- Stop for a spring-lifted guide sleeve. It must offer two stopping heights, 3.2 mm apart, from the same piece.
- Datum: the floor of a round recess in the frame, 22.2 mm across and 8 mm deep. Its centre is 19.05 mm behind the guide's axis, and it opens into the guide's bore.
- Guide: 19.02 mm across, with a flat 7.5 mm from its axis that faces the recess. The flat ends below in a ledge, which must stop at the datum, or 3.2 mm above it.
- Screw: 1/4-20 flat head, 82°, 12.2 mm across with a 0.6 mm rim, tapped into the recess's centre.
- The guide's collar comes down to 14.3 mm above the datum.
- Lifting spring: 24 mm across, of 1.2 mm wire, loose round the guide, with its foot 8 mm above the datum.
- Load: 11 N, and the knock of a 0.4 kg set 60 times a minute.
- 1,000 pieces a year.

A stepped washer gives both heights. Its 21.9 mm lip is 3.2 mm thick and reaches 1.4 mm into the guide's circle, 0.6 mm short of the flat. The 18 mm hub makes it 6.35 mm thick in all and clears the guide by 0.5 mm. Lip down, the ledge stops at the recess floor. Hub down, it stops 3.2 mm higher.

Being round, the washer works at any angle, needs no key and is shaped on a lathe alone. It is made of 16MnCr5, case hardened to 58 HRC against the repeated knock, and blackened.

Either face may be on top, so both are countersunk. Sinks for the whole 12.2 mm head would be 3.2 mm deep each and all but meet in the middle. They are kept to 8 mm across. The head then stands 3 mm proud, 9.4 mm above the floor and still well under the collar. Beside it the lifting spring, when centred on the guide, is 0.95 mm away. But the spring has 1.3 mm of play on the guide to each side, so it can rub on the head. The sinks must therefore be opened to 11 mm across: the head then ends 7.6 mm above the floor, below the spring's foot, and 1.4 mm of steel is left between the sinks.

CAD program (CadQuery, mm):

```python
"""Guide retainer. Round, so that it clears the guide at any angle. Turned over, hub down, it stops the guide 3.2 mm higher."""

import cadquery as cq

IN = 25.4
ROOT_R = 0.5
SCREW_CLEAR = 6.7
RETAINER_D, RETAINER_T, RETAINER_SINK = 21.9, 1 / 4 * IN, 8
RETAINER_LIP, RETAINER_HUB = 1 / 8 * IN, 18
SINK_ANGLE = 82

retainer = (
    cq.Workplane("XY")
    .circle(RETAINER_D / 2)
    .extrude(RETAINER_LIP)
    .union(cq.Workplane("XY").circle(RETAINER_HUB / 2).extrude(RETAINER_T))
)

# root of the hub, on the lip
retainer = (
    retainer.edges("%CIRCLE")
    .edges(cq.selectors.RadiusNthSelector(0))
    .edges("<Z")
    .fillet(ROOT_R)
)

# screw hole, countersunk from both sides
retainer = (
    retainer.faces(">Z")
    .workplane()
    .cskHole(SCREW_CLEAR, RETAINER_SINK, SINK_ANGLE)
    .faces("<Z")
    .workplane()
    .cskHole(SCREW_CLEAR, RETAINER_SINK, SINK_ANGLE)
)

result = retainer
```
